- Upright of an operator's pendant: it hangs from a bought elbow and carries a control console and a display, with their cables inside.
- Datum: its lower end, 1,800 above the floor; z up.
- Elbow: a socket for 55 mm square tube, from z 610 to 655, with one M6 screw from the right at z 632.5.
- Console, on the front: M6 screws on the middle line at z 22, 57, 137 and 177; cables enter at z 97.
- Display bracket, on the front: M6 screws at z 477 and 499; cable at z 310.
- Cable entries take grommets for 25 mm holes. Three 6 mm cables run up to the elbow.
- Load: about 18 kg in all, and a person leaning on the console's lower edge, z −210, with 200 N.
- 12 a year, indoors.

The socket asks for 55 mm square tube, and the cables want it hollow. What remains is the wall. Every screw goes into it from outside, where no nut can be reached, so I take 6 mm: that gives an M6 thread one full diameter, and still leaves 43 mm inside for the cables.

Leaning on the console bends the tube most at the socket's mouth: 200 N × 820 mm = 164 N m. The section has (55⁴ − 43⁴)/(6 × 55) = 17,400 mm³, so about 9 MPa. Aluminium is plenty, and anodised it needs no paint.

It is stock tube sawn to 655 mm. All console and display holes lie on one face: six M6 threads and two 25 mm cable holes, drilled in one clamping. The seventh thread, for the elbow, is on the right-hand face.

CAD program (CadQuery, mm):

```python
"""Drop tube."""

import cadquery as cq

TUBE_W = 55
TUBE_WALL = 6
TUBE_R = 4
SOCKET = 45
DROP_FOOT = 1800
ELBOW_FOOT = 2410
DROP_L = ELBOW_FOOT + SOCKET - DROP_FOOT
CONSOLE_Z = 1807
CASE_TUBE_UPS = (15, 50, 130, 170)
CASE_CABLE_UP = 90
SHELF_Z = 2250
SHELF_UPS = (27, 49)
DISPLAY_CABLE_Z = 2110
GROMMET_D, GROMMET_ZS = 25, (CONSOLE_Z + CASE_CABLE_UP, DISPLAY_CABLE_Z)
TAP_D = 6  # a tapped hole is drawn at its major diameter
TAP_ZS = (*(CONSOLE_Z + up for up in CASE_TUBE_UPS), *(SHELF_Z + up for up in SHELF_UPS))

result = (
    cq.Workplane("XY")
    .rect(TUBE_W, TUBE_W)
    .extrude(DROP_L)
    .edges("|Z")
    .fillet(TUBE_R)
    .faces(">Z")
    .workplane(origin=(0, 0, 0))
    .rect(TUBE_W - 2 * TUBE_WALL, TUBE_W - 2 * TUBE_WALL)
    .cutThruAll()
    .faces("<Y")
    .workplane(origin=(0, 0, 0))
    .pushPoints([(0, z - DROP_FOOT) for z in TAP_ZS])
    .hole(TAP_D, TUBE_WALL)
    .faces("<Y")
    .workplane(origin=(0, 0, 0))
    .pushPoints([(0, z - DROP_FOOT) for z in GROMMET_ZS])
    .hole(GROMMET_D, TUBE_WALL)
    .faces(">X")
    .workplane(origin=(0, 0, 0))
    .pushPoints([(0, DROP_L - SOCKET / 2)])
    .hole(TAP_D, TUBE_WALL)
)
```
